The canopy is the upper shell of a 2 kg quadcopter and keeps dirt and propeller wash off its electronics. Datum is the centre of the airframe's underside, x forward, in mm: the floor is 3 thick, and the body's outline runs 170 wide to x = ±83, 128 wide at x = ±117 and 52 wide at the nose, x = 143. The floor's edge lies 2.4 inside this outline; beyond x = ±83 a rim 2 thick stands along it up to z = 16, and closes the nose below the canopy. Screws of 2.9 mm come up through the floor at (±62, ±40). Four arm sockets, 22 wide and 25 high, cross the edge at (±100, ±74), pointing 58° outward from the x axis. Leads reach z = 29, the propellers turn above z = 75, and a camera head swings under the nose. An antenna with a 6.2 mm stub, 10 long, stands on top at (−102, 22), z = 47. Twenty a year.

A mould for this shape would never be repaid by 20 shells a year, so it is laser-sintered in PA12, then sanded and painted. Printing also allows the recessed scoops and ledges in its sides without extra work.

The skin is 2 mm thick and drops outside the airframe's floor, which hides the joint. The roof folds up to a ridge about 56 mm high, above the leads and well below the propellers.

Four posts of 7 mm diameter run from the floor to the roof. They have 2.2 mm pilot holes, 9 mm deep, so the screws cut their own thread and none shows from above.

The edge is notched 22.8 mm wide at each arm socket, 0.4 mm clear on each side. At the nose the lower edge sweeps upward over the camera head. A 16 mm boss with a 6.4 mm bore takes the antenna's stub, which is bonded in.

CAD program (CadQuery, mm):

```python
"""Canopy."""

from math import atan2, cos, degrees, radians, sin
import cadquery as cq


def corners(x, y):
    return [(x, -y), (x, y), (-x, y), (-x, -y)]


BODY_HALF, SIDE_END, CORNER_FACE, NOSE_X, NOSE_HALF = 85, 83, 40, 143, 26
ARM_ANGLE = 58
ARM_Z = 15
TAIL_X, TAIL_HALF = SIDE_END + CORNER_FACE * sin(radians(ARM_ANGLE)), BODY_HALF - CORNER_FACE * cos(radians(ARM_ANGLE))
QUARTERS = corners(1, 1)
ARM_ROOTS = [
    cq.Location(
        cq.Vector(a * (SIDE_END + TAIL_X) / 2, b * (BODY_HALF + TAIL_HALF) / 2, ARM_Z),
        cq.Vector(0, 0, 1),
        degrees(atan2(b * sin(radians(ARM_ANGLE)), a * cos(radians(ARM_ANGLE)))),
    )
    for a, b in QUARTERS
]
BLOCK_W = 22
BLOCK_H = 25
SKIN = 2
FLOOR_T = 3
CANOPY_ROWS = [(-120, 24, 36, 35, 22, 37), (-83, 30, 36, 45, 27, 49), (-35, 30, 37, 47, 28, 55), (20, 30, 36, 48, 27, 54), (83, 29, 31, 45, 22, 48), (146, 22, 22, 33, 10, 35)]  # x, crease height, shoulder y and z, spine y and z
SCOOP_TIP, SCOOP_Z, SCOOP = (-15, 3), 33, [(-25, 85), (-16, 73), (8, 73), (36, 85)]
LEDGE_Z, LEDGE = 37, [(4, 76), (22, 59), (54, 52), (72, 63), (60, 78)]
CANOPY_POSTS = corners(62, 40)
GNSS_AT, GNSS_Z = (-102, 22), 47
PILOT_HOLE = 2.2  # for 2.9 mm tapping screws


def body_plan(inset, z, height):
    side = [(-TAIL_X, TAIL_HALF), (-SIDE_END, BODY_HALF), (SIDE_END, BODY_HALF), (TAIL_X, TAIL_HALF), (NOSE_X, NOSE_HALF)]
    plan = cq.Workplane("XY", origin=(0, 0, z)).polyline([(x, -y) for x, y in side] + side[::-1]).close()
    if inset:
        plan = plan.offset2D(-inset, "intersection")
    return plan.extrude(height).edges("|Z").fillet(6 - inset)


def outline_at(points, z):
    return cq.Wire.makePolygon([cq.Vector(x, y, z) for x, y in points], close=True)


def canopy_body(inset):
    """The canopy's outside, or the room that lies inset within it."""
    wide, drop = BODY_HALF + 3, 1.2 * inset
    rows = []
    for x, crease, shoulder_y, shoulder_z, spine_y, spine_z in CANOPY_ROWS:
        side = [(wide, -5), (wide, crease - drop), (shoulder_y, shoulder_z - drop), (spine_y, spine_z - drop)]
        section = side + [(0, spine_z + 1 - drop)] + [(-y, z) for y, z in side[::-1]]
        rows.append(cq.Wire.makePolygon([cq.Vector(x, y, z) for y, z in section], close=True))
    body = cq.Workplane(obj=cq.Solid.makeLoft(rows)).intersect(body_plan(inset, -inset, 80))

    x0, z0 = SCOOP_TIP
    for s in (-1, 1):
        def scoop(f):
            spots = [(x0 + (x - x0) * f + 1.3 * inset * (1 if k > 1 else -1), BODY_HALF + 0.4 + (y - BODY_HALF) * f - 1.2 * inset) for k, (x, y) in enumerate(SCOOP)]
            return outline_at([(x, s * y) for x, y in spots + [(spots[-1][0], wide + 5), (spots[0][0], wide + 5)]], z0 + (SCOOP_Z - z0) * f - 0.5 * inset)

        def ledge(grow, z):
            cx, cy = (sum(v) / len(LEDGE) for v in zip(*LEDGE))
            return outline_at([(cx + (x - cx) * (1 + grow / 24), s * (cy + (y - cy) * (1 + grow / 12))) for x, y in LEDGE], z)

        body = body.cut(cq.Solid.makeLoft([scoop(0.02), scoop(1.5)], True))
        body = body.cut(cq.Solid.makeLoft([ledge(inset, LEDGE_Z - inset), ledge(inset + 11, LEDGE_Z + 18 - inset)], True))
    return body


posts = cq.Workplane("XY", origin=(0, 0, FLOOR_T)).pushPoints(CANOPY_POSTS)
ribs = posts.circle(3.5).extrude(60).intersect(canopy_body(SKIN / 2))

canopy = canopy_body(0).cut(canopy_body(SKIN)).union(ribs)

antenna = cq.Workplane("XY", origin=(*GNSS_AT, GNSS_Z))
canopy = canopy.union(antenna.circle(8).extrude(-10))  # seat of the antenna
canopy = canopy.cut(antenna.circle(3.2).extrude(-10))

block = cq.Workplane("XY", origin=(0, 0, -ARM_Z - 1)).box(14, BLOCK_W + 0.8, BLOCK_H + 1.4, centered=(True, True, False))
for root in ARM_ROOTS:
    canopy = canopy.cut(cq.Workplane(obj=block.val().moved(root)))

# the nose sweeps up over the gimbal
nose = (
    cq.Workplane("XZ")
    .polyline([(TAIL_X + 2, -1), (NOSE_X + 2, -1), (NOSE_X + 2, 16)])
    .close()
    .extrude(BODY_HALF, both=True)
)
canopy = canopy.cut(nose)

pilots = cq.Workplane("XY", origin=(0, 0, FLOOR_T)).pushPoints(CANOPY_POSTS).circle(PILOT_HOLE / 2).extrude(9)
canopy = canopy.cut(pilots)

result = canopy
```
